Behind the turning cup frame of a glass lifter, a fixed plate joins a fork to the spindle on which the frame turns. From the spindle's axis, the fork's two level plates, 15 mm thick and 120 mm wide, butt against the back with their inner faces 55 mm above and below; the 40 mm spindle passes through the middle and is welded in, with a 60 mm head behind, and in front turns a 220 mm disc with locking holes on a 92 mm radius. A sprung locking plunger with an M20 × 1.5 body and 15 mm of thread must reach those holes from below the fork, a 600 kg pane brings 1.5 kN·m of bending, and 80 are needed a year for indoor use.

The plate takes bending between spindle and fork, and holds the plunger. I cut it by laser from 15 mm S355 as a disc of 220 mm, the same size as the one that turns before it, and zinc plate it.

The fork plates are 125 mm apart between centres, so 1.5 kN·m becomes a push and a pull of 12 kN. The plate bends most at the edge of the spindle's 60 mm head, which is welded round its rim. Taken 32.5 mm from that edge over the head's own width, that gives 12,000 × 32.5 / (60 × 15² / 6) = 173 MPa, about half of the 355 MPa at which S355 yields. The 15 mm also holds the plunger's full thread.

The centre hole is 40.3 mm, so the spindle slips in square before welding. The plunger's hole is 92 mm straight below, outside the lower fork plate, where a hand can reach it. It is tapped after welding, so heat and spatter can't spoil the thread.

Sixteen round notches line the rim. The plunger sits midway between two of them, with 7 mm of metal left on each side.

The part in FreeCAD (millimetres):

```python
"""Face disc."""

import FreeCAD as App
import Part
from FreeCAD import Vector

SLIP = 0.3
SPINDLE = 40
FACE_D = 220
FACE_T = 15
ROTOR_INDEX_R = 92
ROTOR_THREAD = 20

ORIGIN = Vector(0, 0, 0)
Z = Vector(0, 0, 1)

disc = Part.makeCylinder(FACE_D / 2, FACE_T)
notch = Part.makeCylinder(16 / 2, FACE_T, Vector(FACE_D / 2 - 2, 0, 0))
disc = disc.cut([notch.rotated(ORIGIN, Z, 22.5 * k) for k in range(16)])  # notches round the rim
disc = disc.rotated(ORIGIN, Z, 11.25)

disc = disc.cut([
    Part.makeCylinder((SPINDLE + SLIP) / 2, FACE_T),
    Part.makeCylinder(ROTOR_THREAD / 2, FACE_T, Vector(0, -ROTOR_INDEX_R, 0)),  # M20 x 1.5
])

result = disc.removeSplitter()
Part.show(result)
```
